Housing for a toy's power unit, open below, 20,000 a year. Datum: middle of the unit's underside, x forward, y left, in mm. A base 31.8 square, corner radius 3.9, closes it up to z 2.6; the housing's top is at 19.2. The board, 28.6 square, has its top at z 7.2. Terminals at (±12, -12), the front one plus, come up from below with the board, 5.4 collars first, and have 5.56 seats from z 8.7 to 11.7; above 12.7 their clips need 5.8 free inward. Sprung contacts wrap those corners from z 3.4 to 6.0. Behind each, a strong magnet, 5 x 2.5, stands on the base from z 2.9 to 5.4, and must never get out. Brick studs, 4.88 x 1.7, go on top at (±12, 12). Inside: a cell, 27 x 18 x 5, taped under the top at y 4.3; a switch, 8.6 x 4.4 x 4.7, on the board at the left wall, knob at z 10; a micro-USB socket at the front, y -1, z 8.7, with a light at y 7; a 2 mm light pipe at (0, -8). Children press with 20 N and drop it. Two mould slides at most.

ABS suits a coloured case that children drop, and it bonds to its base. Everything opens downward, so one core forms the inside. That leaves one slide for the switch's window and another for the socket and its light.

Walls are 1.4 mm and the top 1.2 mm. At the two terminal corners the top steps down to 12.7 mm and clears the clips. Tubes of 7.6 mm stand round 5.5 mm bores there, so each 5.56 mm seat is gripped. Notches below let the sprung contacts reach the outside, and a tongue in each notch shuts the magnet in.

The switch's window is 7.6 x 4.2 mm, smaller than the switch's face, which therefore shuts it. A dish 0.8 mm deep round it makes room for a fingertip. Ribs inside carry the switch's outer edge until the board comes up, and longer ones stop the board at 7.2 mm. The switch's weight lies about 1 mm inward of its ribs, so it must be kept level by its knob while the board goes on, or its pins miss their holes. A groove in the front wall lets the socket slide up to its window. The two studs are cored from below to avoid sink marks, and plus and minus are sunk into the top.

The model, in build123d:

```python
"""Battery shell."""

from math import atan2, cos, degrees, radians, sin, tan
from build123d import *

PITCH = 8.0
PLAY = 0.1  # off each side of a brick
BRICK_H = 9.6
STUD_D, STUD_H, STUD_EDGE = 4.88, 1.7, 0.2  # brick moulds are tuned to hold the grip of studs and crosses within 0.02
DIMPLE_D, DIMPLE_DEPTH = 2.6, 1.4  # cores a solid stud from below
DRAFT = 0.5
SHUT_OFF = 3.0  # draft of notches, where steel shuts on steel
LEAD_IN = 0.3
BLOCK, BLOCK_R, BLOCK_H, BLOCK_WALL = 4 * PITCH - 2 * PLAY, 3.9, 2 * BRICK_H, 1.4
POST_AT = 1.5 * PITCH
METAL_CORNERS = [(-POST_AT, -POST_AT), (POST_AT, -POST_AT)]
STUD_CORNERS = [(-POST_AT, POST_AT), (POST_AT, POST_AT)]
BASE_H = 2.6
BOARD_T, BOARD_TOP, BOARD_PLAY = 1.0, 7.2, 0.2
BOARD_Z = BOARD_TOP - BOARD_T
CORNER_REACH = 5.8
PILLAR_D = 7.6
BOSS_TOP = 12.7
WINDOW_W, TONGUE_ANGLE = 8.2, 45.0
POST_COLLAR_D = 5.4
POST_BORE_D, POST_BORE_L, POST_WAY_D = POST_COLLAR_D + PLAY, 3.7, 5.9
BAND_R = 3.4
BAND_OUT = 0.8
BAND_GIVE = 0.3
SHELL_TOP, RECESS_BLEND = 1.2, 0.8
SHELL_RIB = 1.0  # ribs that seat the switch and stop the board
USB_Y, USB_Z, USB_WINDOW, USB_CORNER = -1.0, 8.7, (8.4, 3.4), 1.0  # USB micro-B
USB_SUNK = 1.1  # the socket's mouth lies so far behind the wall's outer face; a plug allows 1.3
SIDE_LIGHT_Y, SIDE_LIGHT_Z, SIDE_LIGHT_D = 7.0, 8.6, 1.8
TOP_LIGHT_Y, PIPE_D = -8.0, 2.0
PIPE_GRIP = 0.04
PIPE_BOSS_D = 4.0
PIPE_BOSS_H = 2.0
SWITCH_BODY, SWITCH_WINDOW, SWITCH_WINDOW_Z = (8.6, 4.4, 4.7), (7.6, 4.2), 9.6  # slide switch SK-12D07VG4
SWITCH_DISH, SWITCH_DISH_DEPTH = 1.5, 0.8
MARK_L, MARK_W, MARK_DEPTH, MARK_AT = 4.0, 1.0, 0.2, (11.0, -1.5)  # polarity marks
BELOW = (Align.CENTER, Align.CENTER, Align.MAX)
ABOVE = (Align.CENTER, Align.CENTER, Align.MIN)


def polar(radius, angle):
    return radius * cos(radians(angle)), radius * sin(radians(angle))


def level(z):
    return Plane.XY.offset(z)


def stud(bore=0.0):
    with BuildPart() as p:
        Cylinder(STUD_D / 2, STUD_H, align=ABOVE)
        chamfer(p.edges().sort_by(Axis.Z)[-1], STUD_EDGE)
        if bore:
            Cylinder(bore / 2, STUD_H, align=ABOVE, mode=Mode.SUBTRACT)
    return p.part


def diagonal(corner, z=0.0):
    """At a corner post, with x pointing outward along the block's diagonal."""
    return Location((*corner, z), (0, 0, degrees(atan2(corner[1], corner[0]))))


def block_prism(inset, z0, z1):
    """The block's rounded square, smaller by inset, drafted from z0 up to z1."""
    with BuildPart() as p:
        with BuildSketch(level(z0)):
            RectangleRounded(BLOCK - 2 * inset, BLOCK - 2 * inset, BLOCK_R - inset)
        extrude(amount=z1 - z0, taper=DRAFT)
    return p.part


def corner_patches(corners, reach):
    """Rounded squares that reach so far inward from the posts, and out past the block."""
    with BuildSketch() as s:
        with Locations(*[(x * (1 + reach / POST_AT), y * (1 + reach / POST_AT)) for x, y in corners]):
            RectangleRounded(4 * reach, 4 * reach, reach)
    return s.sketch


def contact_window():
    """The notch for a corner contact, open to the base, less the tongue that stops the band and shuts the magnet in."""
    with BuildPart() as p:
        with BuildSketch(level(BASE_H)):
            with Locations((BLOCK_R / 2, 0)):
                Rectangle(2 * BLOCK_R, WINDOW_W)
        extrude(amount=BOARD_Z - BASE_H, taper=SHUT_OFF)
        with BuildSketch(level(BASE_H)):
            Polygon((0, 0), polar(2 * BLOCK_R, -TONGUE_ANGLE), polar(2 * BLOCK_R, TONGUE_ANGLE), align=None)
            with Locations((BAND_OUT, 0)):
                Circle(BAND_R - BAND_GIVE, mode=Mode.INTERSECT)
        extrude(amount=BOARD_Z - BASE_H, taper=-DRAFT, mode=Mode.SUBTRACT)
    return p.part


def post_bore():
    """A way for the post from the housing's mouth up, which narrows to grip its seat in the boss."""
    radius, way = POST_BORE_D / 2, POST_WAY_D / 2
    with BuildPart() as p:
        with BuildSketch(Plane.XZ):
            Polygon(
                (0, BASE_H), (way, BASE_H), (way - (BOARD_TOP - BASE_H) * tan(radians(DRAFT)), BOARD_TOP),
                (radius, BOSS_TOP - POST_BORE_L), (radius, BOSS_TOP), (0, BOSS_TOP),
                align=None,
            )
        revolve(axis=Axis.Z)
    return p.part


def switch_window():
    """The window of the switch, sunk in a dish for the fingertip."""
    stations = [(-2 * BLOCK_WALL, 0), (-SWITCH_DISH_DEPTH, 0), (0, SWITCH_DISH), (PITCH, SWITCH_DISH)]  # out from the wall's face, and wider all round
    with BuildPart() as p:
        for out, wider in stations:
            with BuildSketch(Plane.XZ.offset(-BLOCK / 2 - out)):
                with Locations((0, SWITCH_WINDOW_Z)):
                    RectangleRounded(*[size + 2 * wider for size in SWITCH_WINDOW], 2 * LEAD_IN + wider / 2)
        loft(ruled=True)
    return p.part


def charge_windows():
    with BuildSketch(Plane.YZ.offset(BLOCK / 2)) as s:
        with Locations((USB_Y, USB_Z)):
            Rectangle(*USB_WINDOW)
        chamfer(s.vertices().group_by(Axis.Y)[0], USB_CORNER)
        with Locations((SIDE_LIGHT_Y, SIDE_LIGHT_Z)):
            Circle(SIDE_LIGHT_D / 2)
    return s.sketch


def socket_groove():
    """The charging socket slides up this groove in the wall to its window."""
    with BuildPart() as p:
        with BuildSketch(level(BASE_H)):
            with Locations((BLOCK / 2 - USB_SUNK + BOARD_PLAY, USB_Y)):
                Rectangle(2 * BLOCK_WALL, USB_WINDOW[0] + 2 * LEAD_IN, align=(Align.MAX, Align.CENTER))
        extrude(amount=USB_Z + USB_WINDOW[1] / 2 + LEAD_IN - BASE_H, taper=DRAFT)
    return p.part


ceiling, window, one_stud, groove = BLOCK_H - SHELL_TOP, contact_window(), stud(), socket_groove()
outside, inside = block_prism(0, BASE_H, BLOCK_H), block_prism(BLOCK_WALL, BASE_H, ceiling)
for_switch, for_charging, bore = switch_window(), charge_windows(), post_bore()
rib = (SHELL_RIB + 2 * PLAY, 2 * SHELL_RIB)
recesses, liners = corner_patches(METAL_CORNERS, CORNER_REACH), corner_patches(METAL_CORNERS, CORNER_REACH + SHELL_TOP)
with BuildPart() as room:
    add([inside, groove])
    extrude(level(ceiling) * liners, amount=BOSS_TOP - SHELL_TOP - ceiling, taper=DRAFT, mode=Mode.SUBTRACT)
    with Locations(*[(*at, BOARD_TOP) for at in METAL_CORNERS]):  # tubes round the posts
        Cone(PILLAR_D / 2, PILLAR_D / 2 + PLAY, BOSS_TOP - BOARD_TOP - PLAY, align=ABOVE, mode=Mode.SUBTRACT)
    with BuildSketch(level(ceiling)):  # ribs beside the switch, which stop the board
        with Locations((0, BLOCK / 2 - BLOCK_WALL)), GridLocations(SWITCH_BODY[0] + 2 * PLAY + rib[0], 0, 2, 1):
            Rectangle(*rib)
    extrude(amount=BOARD_TOP - ceiling, taper=DRAFT, mode=Mode.SUBTRACT)
    with BuildSketch(level(ceiling)):  # ribs that the switch lies on until the board is in
        with Locations((0, BLOCK / 2 - BLOCK_WALL)), GridLocations(SWITCH_BODY[0] / 2, 0, 2, 1):
            Rectangle(*rib)
    extrude(amount=BOARD_TOP + SWITCH_BODY[2] + PLAY - ceiling, taper=DRAFT, mode=Mode.SUBTRACT)
    with Locations((0, TOP_LIGHT_Y, ceiling)):
        Cylinder(PIPE_BOSS_D / 2, PIPE_BOSS_H, align=BELOW, mode=Mode.SUBTRACT)
with BuildPart() as p:
    add(outside)
    extrude(level(BLOCK_H) * recesses, amount=BOSS_TOP - BLOCK_H, taper=DRAFT, mode=Mode.SUBTRACT)
    uprights = p.edges().filter_by_position(Axis.Z, BOSS_TOP + 1, BLOCK_H - 1)
    fillet([edge for edge in uprights if max(abs(edge.center().X), abs(edge.center().Y)) > BLOCK / 2 - 1], RECESS_BLEND)
    fillet(p.edges().group_by(Axis.Z)[-1], LEAD_IN)
    add(room.part, mode=Mode.SUBTRACT)
    with Locations(*[(*at, BLOCK_H) for at in STUD_CORNERS]):
        add(one_stud)
    with Locations(*[(*at, ceiling) for at in STUD_CORNERS]):
        Cone(DIMPLE_D / 2, DIMPLE_D / 2 - PLAY, DIMPLE_DEPTH, align=ABOVE, mode=Mode.SUBTRACT)
    with Locations(*METAL_CORNERS):
        add(bore, mode=Mode.SUBTRACT)
    with Locations((0, TOP_LIGHT_Y, BLOCK_H)):
        Cylinder((PIPE_D - PIPE_GRIP) / 2, SHELL_TOP + PIPE_BOSS_H, align=BELOW, mode=Mode.SUBTRACT)
    with Locations(*[diagonal(corner) for corner in METAL_CORNERS]):
        add(window, mode=Mode.SUBTRACT)
    add(for_switch, mode=Mode.SUBTRACT)
    extrude(for_charging, amount=2 * BLOCK_WALL, dir=(-1, 0, 0), mode=Mode.SUBTRACT)
    with BuildSketch(level(BLOCK_H)):  # plus and minus
        with Locations(MARK_AT):
            Rectangle(MARK_L, MARK_W)
            Rectangle(MARK_W, MARK_L)
        with Locations((-MARK_AT[0], MARK_AT[1])):
            Rectangle(MARK_L, MARK_W)
    extrude(amount=-MARK_DEPTH, mode=Mode.SUBTRACT)

result = p.part
```
